On the front of a poolside supply box lies a recess 2 mm deep, up to 174 mm wide and 135 mm high, with a curved outline and a flat floor, and this part fills it as the face that the owner touches with wet fingers. From the box's bottom middle, three touch keys lie behind it: one 38 mm across at 47 mm left and 67 up, two of 14 mm at 4 mm left, 65 and 83 up. The recess's floor is 2.5 mm thick, and the board that carries the keys lies 7.4 mm behind it. Six lamps shine through 3 mm holes at 14, 26 and 38 mm right, 67 and 85 up; it must keep splashes out of those holes in full sun, for 30,000 boxes a year.

Touch keys sense through plastic, so the panel needs no openings, and an unbroken sheet bonded in the recess is also the seal over the lamp holes. Polycarbonate takes knocks; its black tint must still let the lamps through, which is to be tested. It is moulded, because the dishes and the curved outline then come with the piece.

It is 2.3 mm thick. With 0.1 mm of adhesive it stands 0.4 mm above the frame, so water runs off and does not collect in a step. The outline leaves 0.2 mm to the recess all round.

Each key is a dish 0.5 mm deep, as wide as the key behind it, which a wet finger finds without looking. It also brings the finger closer to the sensor, with 1.8 mm of panel left. With the adhesive and the recess's floor that makes 4.4 mm to sense through, but the 7.4 mm of air behind the floor would cut the signal to about a sixth. As drawn, nothing bridges that air, so the key board's designer is asked to add, before the panel is made, contact springs 14 mm across, soldered to the board's face and pressed to 7.4 mm against the floor: one for each small key, and four, joined as one sensor, for the large key, of which a single spring would cover only a seventh. Over each lamp a pocket 2.6 mm across and 0.4 mm deep marks the spot and leaves 1.9 mm of plastic, so nothing is pierced.

The part in CadQuery (millimetres):

```python
"""Touch panel. x runs right and y up from the box's bottom middle; z runs toward the viewer from the joint between the box's halves, so the frame's face is at z = 36."""

import math
from itertools import accumulate
import cadquery as cq

SUPPLY_PANEL = [(0, 16), (27, 17), (52, 21), (74, 30), (88, 48), (86, 75), (74, 103), (60, 125), (47, 140), (33, 148), (17, 152), (0, 153)]
SUPPLY_FRONT_H = 36
TOUCH_T = 2
KEYS = [(-47, 67, 38), (-4, 83, 14), (-4, 65, 14)]  # x, y, diameter
INDICATORS = [(x, y) for y in (85, 67) for x in (14, 26, 38)]


def mirrored(half):
    """The whole outline, from a half that begins and ends on its axis."""
    return [*half, *[(-p[0], *p[1:]) for p in half[-2:0:-1]]]


def shrunk(points, by):
    """A closed outline moved inward."""
    turn = math.copysign(1, sum(a[0] * b[1] - a[1] * b[0] for a, b in zip(points, points[1:] + points[:1])))
    out = []
    for a, p, b in zip(points[-1:] + points, points, points[1:] + points[:1]):
        way = ((cq.Vector(*p) - cq.Vector(*a)).normalized() + (cq.Vector(*b) - cq.Vector(*p)).normalized()).normalized()
        out.append((p[0] - turn * by * way.y, p[1] + turn * by * way.x))
    return out


def touch_prism(inset, z0, z1):
    line = shrunk(mirrored(SUPPLY_PANEL), inset)
    run = [0, *accumulate(math.dist(a, b) for a, b in zip(line, line[1:] + line[:1]))]
    return (
        cq.Workplane("XY", origin=(0, 0, z0))
        .spline(line, periodic=True, parameters=run, makeWire=True)
        .extrude(z1 - z0)
    )


panel = touch_prism(1.4, SUPPLY_FRONT_H - TOUCH_T + 0.1, SUPPLY_FRONT_H + 0.4)
for x, y, d in KEYS:  # a shallow dish for each key
    panel = panel.cut(cq.Workplane(obj=cq.Solid.makeCone(d / 2 - 1, d / 2, 0.6, pnt=cq.Vector(x, y, SUPPLY_FRONT_H - 0.1))))
panel = panel.cut(
    cq.Workplane("XY", origin=(0, 0, SUPPLY_FRONT_H))
    .pushPoints(INDICATORS)
    .circle(2.6 / 2)
    .extrude(4)
)

result = panel
```
